A combat robot's failsafe board and voltage regulator live in a plastic tray, and this part covers them. Lengthwise positions are from the tray's middle, heights from the joint.

- Tray: 183 × 48 mm outside, 4 mm corner radii, 2.5 mm walls.
- Two 2.9 mm self-tapping screws come up through the tray at −3 and +83 mm and reach 12.8 mm above the joint.
- The board, 78 × 40 mm, is centred at −48 mm and stays below the joint. The regulator, 66 × 34 mm, is centred at +43 mm and stands 8.5 mm above the joint.
- Frame tubes lie 21.6 mm above the joint.
- Leads leave through the end at −91.5 mm, in an opening 34 mm wide shared equally with the tray, which gives 10 mm of its height.
- The crew must see board and regulator without opening the box. Two clear panes, 73 × 40 × 2 mm, are available.
- Shocks reach 20 g, with only the cover's own weight to hold.
- One a year.

For a single cover with posts and openings, printing beats any tooling. PETG is tough enough to flex in a shock rather than crack.

The lid copies the tray's outline and 2.5 mm walls and is 20 mm high. That leaves 1.6 mm below the frame tubes. Inside, the regulator clears the panes by 7 mm.

Each screw enters a 9 mm post with a 2.3 mm pilot, 14 mm deep, so the 12.8 mm of screw never bottoms. A low rib from wall to wall braces each post.

Two windows, 68 × 30 mm, are centred at −46 and +41 mm. The panes are glued on from inside, where they overlap the openings by 2.5 mm at the ends and 5 mm at the sides, and they fit between the posts.

Half of the cable mouth, 34 × 10 mm, is cut in one end. The lid prints with its open side up, so windows and mouth need no support.

The part in build123d (millimetres):

```python
"""Radio lid, drawn upside down: its outer face is at z = 0 and the joint at z = 20."""

from build123d import *

BOX = (183, 48, 20)
BOX_WALL = 2.5
BOX_R = 4
BOX_POSTS, BOX_WINDOW, BOX_WINDOW_X = (-3, 83), (68, 30), (-46, 41)
BOX_MOUTH = (34, 20)
BOX_POST_D = 9
BOX_PILOT = 2.3
LOW = (Align.CENTER, Align.CENTER, Align.MIN)


def box_half(post_hole, depth):
    """Half of the radio box, open upward, with its screw posts and half of the cable mouth."""
    length, width, height = BOX
    with BuildPart() as part:
        with BuildSketch():
            RectangleRounded(length, width, BOX_R)
        extrude(amount=height)
        with BuildSketch(Plane.XY.offset(BOX_WALL)):
            RectangleRounded(length - 2 * BOX_WALL, width - 2 * BOX_WALL, BOX_R - BOX_WALL)
        extrude(amount=height, mode=Mode.SUBTRACT)
        with Locations(*[(x, 0, 0) for x in BOX_POSTS]):
            Cylinder(BOX_POST_D / 2, height, align=LOW)
            Box(BOX_WALL, width - BOX_WALL, height - BOX_MOUTH[1] / 2, align=LOW)  # ribs from wall to wall
        with Locations(*[(x, 0, height) for x in BOX_POSTS]):
            Hole(post_hole / 2, depth=depth)
        with Locations((-length / 2, 0, height)):
            Box(4 * BOX_WALL, *BOX_MOUTH, mode=Mode.SUBTRACT)
    return part.part


with BuildPart() as part:
    add(box_half(BOX_PILOT, 14))
    with BuildSketch():
        with Locations(*[(x, 0) for x in BOX_WINDOW_X]):
            RectangleRounded(*BOX_WINDOW, 2)
    extrude(amount=BOX_WALL, mode=Mode.SUBTRACT)

result = part.part
```
